- Eight of these hold a guard plate to the sloping front of a sealed steel hull; 480 are needed a year.
- Each sits inside the hull behind a 5.5 mm hole in 2.28 mm steel sheet, square to the sheet.
- An M5 × 16 screw comes from outside through the 4.76 mm guard plate and the sheet.
- Water and mud lie against the outside. None may enter along the screw, even with the screw removed.
- If the guard catches on a kerb, the tracks push with 4.45 kN, or about 560 N across each screw.
- There is 25 mm of free depth behind the sheet.

Water must stay out even with the screw removed, so the thread has to end in solid metal. A through nut would need a seal of its own. This is a blind nut, seal welded to the inside of the sheet.

It is sawn from 12.7 mm bright S235 bar, which needs no turning and welds to the hull. That diameter covers the 5.5 mm hole with 3.6 mm of metal all round for the weld.

The screw passes 7 mm of plate and sheet, so 9 mm enters the boss. The thread is 10 mm deep and its drilled hole 12.4 mm. A length of 16 mm leaves 3.6 mm of solid end. The 560 N across an M5 stress area of 14 mm² gives 40 MPa.

The part in CadQuery (millimetres):

```python
"""Skid boss."""

import cadquery as cq

PITCH = {3: 0.5, 4: 0.7, 5: 0.8, 6: 1, 8: 1.25, 10: 1.5, 12: 1.75, 16: 2}
BOSS_D, BOSS_L, BOSS_TAP = 12.7, 16, 10  # blind nuts inside the skin


def drill(body, points, d, depth):
    """Holes down from the top of the piece at hand."""
    return body.faces(">Z").workplane(origin=(0, 0, 0)).pushPoints(points).hole(d, depth)


def tap(body, points, size, depth):
    """Blind tapped holes, drilled three pitches deeper."""
    body = drill(body, points, size, depth)
    return drill(body, points, round(size - PITCH[size] + 0.01, 1), depth + 3 * PITCH[size])


size = 5

boss = cq.Workplane("XY").circle(BOSS_D / 2).extrude(-BOSS_L)

result = tap(boss, [(0, 0)], size, BOSS_TAP)
```
